Please design the body of a single-use, extra-long 200 µL filter tip. Heights are in mm from the orifice.

The pipette's shaft, Ø5.9 with a flat end and R0.3 edge, enters 8 mm and stops at 94. Its ejector sleeve, Ø6.2 to Ø7.5, pushes at 102 and strokes 2 mm; the tip must then fall off. Aim for 10 N on and 5 N off, but survive a 50 N push.

A stiff porous plug, Ø3.7 ± 0.035 by 3.5 long with 0.25 x 45° chamfers, has its lower end at 84 and must seal all round. The rack's deck supports the body at 75, round a Ø4.4 hole. Below 65 it enters 5 mm wells.

200 µL of water or ethanol must be visible and stay 10 mm below the plug. The tip is irradiated. The point takes 0.1 N sideways. The shop holds ±0.04 on the socket's diameters. Yearly need: 5 million.

The forces are low, so the socket grips the shaft on a narrow ring only. A bead of Ø5.825 squeezes the shaft by 0.075 mm, and 0.035 mm remains at the loose limit. The wall beside it is 0.23 mm, so it stretches easily. I estimate 8.7 N on (13 N at the tightest) and 7.6 N off, so both targets are missed; less squeeze would risk the seal. The crest stands 1.5 mm above the stop shelf, so the 2 mm stroke frees it. A Ø5.97 band near the mouth limits rocking without gripping.

Eight ribs, 5.7 mm across at their lower ends, rest on the deck. The shank below is Ø4.2 at most and holds 200 µL at 58 mm. The plug gets a straight Ø3.6 seat, 0.1 mm tight, over a small ledge.

Clear medical polypropylene shows the liquid and stretches without cracking. It must be a grade stabilised for irradiation, as ordinary ones turn brittle. It is injection moulded; bead and band are shallow enough to spring off the core.

CAD program (FreeCAD, mm):

```python
"""Body."""

import math

import FreeCAD as App
import Part
from FreeCAD import Vector

LENGTH = 102  # heights are from the orifice
POINT_D = 1.0
ORIFICE_D = 0.5
NOSE_Z, NOSE_D = 20, 2.8
SHANK_LOW_D, SHANK_HIGH_D = 3.0, 4.2  # at the nose and at the rib ends
WALL = 0.5
FLARE_Z, NECK_D = 89, 5.2
THROAT_D = 4.4  # the opening in the stop shelf
RIBS = 8
RIB_Z = 75
RIB_LOW_D, RIB_HIGH_D = 5.7, 6.3
RIB_T, RIB_DRAFT = 0.5, 0.5  # thickness at the lower end, degrees a side
RIB_EDGE_R = 0.1
SHAFT_D = 5.9  # assumed, with an edge of R0.3; set it from a measured shaft
SOCKET_DEPTH = 8
SOCKET_HIGH_D = 6.7
RIM_D, RIM_H, RIM_BEVEL = 7.1, 0.7, 0.5
MOUTH_D = 6.5  # lead-in; it leaves the ejector a flat ring
CORNER_R = 0.15
SLEEVE_WALL, SLEEVE_H = 0.23, 3  # the wall that stretches, and its height above the shelf
SEAL_SQUEEZE = 0.075  # the bead's interference on the shaft
BEAD_H = 1.5  # the crest above the shelf
BEAD_LEAD, BEAD_RAMP = 0.6, 0.2  # its flanks: the shaft rides up the upper one, the mould's core up the lower
BAND_DEPTH, BAND_LAND = 0.9, 0.6
BAND_PLAY = 0.07  # it never grips, so the tip falls once the bead is free
RELIEF_D, BAND_RAMP = 6.15, 0.5  # the bore under the band, and the ramp up to it
FILTER_Z = 84
SEAT_D = 3.6  # a straight seat, which ends in a ledge under the plug
FILTER_SQUEEZE = 0.1  # holds the plug and seals round it
FILTER_EDGE = 0.25  # lead-in at both ends
SHELF_Z = LENGTH - SOCKET_DEPTH
SHOULDER_Z = SHELF_Z - WALL
SOCKET_LOW_D = SHAFT_D + 2 * SLEEVE_WALL
SOCKET_TOP_Z = LENGTH - RIM_H - RIM_BEVEL
BEAD_Z, BEAD_D = SHELF_Z + BEAD_H, SHAFT_D - SEAL_SQUEEZE
BAND_Z, BAND_D = LENGTH - BAND_DEPTH, SHAFT_D + BAND_PLAY
FILTER_D = SEAT_D + FILTER_SQUEEZE
SOCKET_TAPER = (SOCKET_HIGH_D - SOCKET_LOW_D) / (SOCKET_TOP_Z - SHOULDER_Z)
TAPER = (SHANK_HIGH_D - SHANK_LOW_D) / (RIB_Z - NOSE_Z)


def shank_r(z):
    return (SHANK_LOW_D + TAPER * (z - NOSE_Z)) / 2


def bore_r(z):
    return shank_r(z) - WALL


def sleeve(z):
    """The point of the socket's bore at z, along the thin sleeve."""
    return (SOCKET_LOW_D + SOCKET_TAPER * (z - SHOULDER_Z)) / 2 - SLEEVE_WALL, z


def ledge(r):
    """The point at r of the cone on which the plug's chamfer rests."""
    return r, FILTER_Z + FILTER_EDGE - (FILTER_D / 2 - r)


def arc_centre(start, end, tangent):
    """The centre of the arc between two points that has the given tangent at start."""
    start, end = Vector(*start, 0), Vector(*end, 0)
    chord = end - start
    normal = Vector(-tangent[1], tangent[0], 0)
    return start + normal * (chord.dot(chord) / (2 * chord.dot(normal)))


def segment(start, end, centre=None):
    """A line, or the shorter arc round a centre."""
    if centre is None:
        return Part.makeLine(start, end)
    way = (start - centre) + (end - centre)
    middle = centre + way * ((start - centre).Length / way.Length)
    return Part.Arc(start, middle, end).toShape()


def heading(corner, end, centre):
    """The direction in which a line or arc leaves the corner."""
    way = end - corner
    if centre is not None:
        spoke = (corner - centre).normalize()
        way = way - spoke * way.dot(spoke)
    return way.normalize()


def fillet(corner, before, after, radius):
    """Start, centre and end of the fillet between two lines, or a line and an arc."""
    sides = [(heading(corner, end, centre), centre) for end, centre in (before, after)]
    inward = sides[0][0] + sides[1][0]
    # The centre lies on a parallel to the straight side
    (line, _), (_, bend) = sides if sides[0][1] is None else sides[::-1]
    normal = (inward - line * inward.dot(line)).normalize()
    base = corner + normal * radius
    if bend is None:
        along = radius * inward.dot(line) / inward.dot(normal)
    else:
        spoke = corner - bend
        reach = spoke.Length + (radius if spoke.dot(inward) > 0 else -radius)
        offset = base - bend
        half = offset.dot(line)
        root = math.sqrt(half ** 2 - offset.dot(offset) + reach ** 2)
        along = min(-half - root, -half + root, key=abs)
    middle = base + line * along

    ends = []
    for way, centre in sides:
        if centre is None:
            ends.append(corner + way * (middle - corner).dot(way))
        else:
            spoke = middle - centre
            ends.append(centre + spoke * ((corner - centre).Length / spoke.Length))
    return ends[0], middle, ends[1]


def outline(points, rounded, radius, arcs):
    """A closed wire in XY; arcs holds the centres of its arcs by their first points."""
    count = len(points)
    corners = [Vector(*point, 0) for point in points]
    centres = [arcs.get(point) for point in points]
    joints = []
    for i, corner in enumerate(corners):
        if points[i] in rounded:
            before = corners[i - 1], centres[i - 1]
            after = corners[(i + 1) % count], centres[i]
            joints.append(fillet(corner, before, after, radius))
        else:
            joints.append((corner, None, corner))
    edges = []
    for i, (start, middle, end) in enumerate(joints):
        if middle is not None:
            edges.append(segment(start, end, middle))
        edges.append(segment(end, joints[(i + 1) % count][0], centres[i]))
    return Part.Wire(edges)


def turned(points, rounded, arcs):
    """The solid of revolution of a profile of (r, z) points."""
    profile = Part.Face(outline(points, rounded, CORNER_R, arcs))
    profile.rotate(Vector(0, 0, 0), Vector(1, 0, 0), 90)
    return profile.revolve(Vector(0, 0, 0), Vector(0, 0, 1), 360)


def rib_section(z, across, angle):
    x = across / 2
    y = RIB_T / 2 + (z - RIB_Z) * math.tan(math.radians(RIB_DRAFT))
    points = [(-x, -y), (x, -y), (x, y), (-x, y)]
    section = outline(points, points, RIB_EDGE_R, {})
    section.rotate(Vector(0, 0, 0), Vector(0, 0, 1), angle)
    section.translate(Vector(0, 0, z))
    return section


def outside():
    """The tip's outer form with its ribs, solid."""
    shoulder = (NECK_D / 2, SHOULDER_Z), (SOCKET_LOW_D / 2, SHOULDER_Z)
    under_rim = (SOCKET_HIGH_D / 2, SOCKET_TOP_Z), (RIM_D / 2, LENGTH - RIM_H)
    flare = (shank_r(FLARE_Z), FLARE_Z)
    points = [
        (0, 0), (POINT_D / 2, 0), (NOSE_D / 2, NOSE_Z), (SHANK_LOW_D / 2, NOSE_Z),
        flare, *shoulder, *under_rim, (RIM_D / 2, LENGTH), (0, LENGTH),
    ]
    arcs = {flare: arc_centre(flare, shoulder[0], (TAPER / 2, 1))}
    form = turned(points, (shoulder[0], *under_rim), arcs)
    # Ribs in opposite pairs, drafted on their sides and backs, rooted in the shoulder
    ribs = []
    for angle in range(0, 180, 360 // RIBS):
        sections = [rib_section(z, across, angle) for z, across in ((RIB_Z, RIB_LOW_D), (SHOULDER_Z, RIB_HIGH_D))]
        ribs.append(Part.makeLoft(sections, True, True))
    return form.multiFuse(ribs).removeSplitter()


def inside():
    """The passage from the orifice to the mouth: bore, filter seat, funnel, stop shelf, seal bead, support band, lead-in."""
    seat = ledge(bore_r(FILTER_Z)), ledge(SEAT_D / 2)
    funnel = (SEAT_D / 2, FLARE_Z)
    shelf = (THROAT_D / 2, SHELF_Z), sleeve(SHELF_Z)
    roots = sleeve(BEAD_Z - BEAD_RAMP), sleeve(BEAD_Z + BEAD_LEAD)
    crest = (BEAD_D / 2, BEAD_Z)
    band = (RELIEF_D / 2, BAND_Z - BAND_LAND - BAND_RAMP), (BAND_D / 2, BAND_Z - BAND_LAND), (BAND_D / 2, BAND_Z)
    points = [
        (0, 0), (ORIFICE_D / 2, 0), (bore_r(NOSE_Z), NOSE_Z), *seat, funnel,
        *shelf, roots[0], crest, roots[1],
        sleeve(SHELF_Z + SLEEVE_H), *band, (MOUTH_D / 2, LENGTH), (0, LENGTH),
    ]
    arcs = {
        funnel: arc_centre(funnel, shelf[0], (0, 1)),
        roots[0]: arc_centre(crest, roots[0], (0, -1)),
        crest: arc_centre(crest, roots[1], (0, 1)),
    }
    return turned(points, (*seat, *shelf, *roots, *band), arcs)


result = outside().cut(inside())
Part.show(result)
```
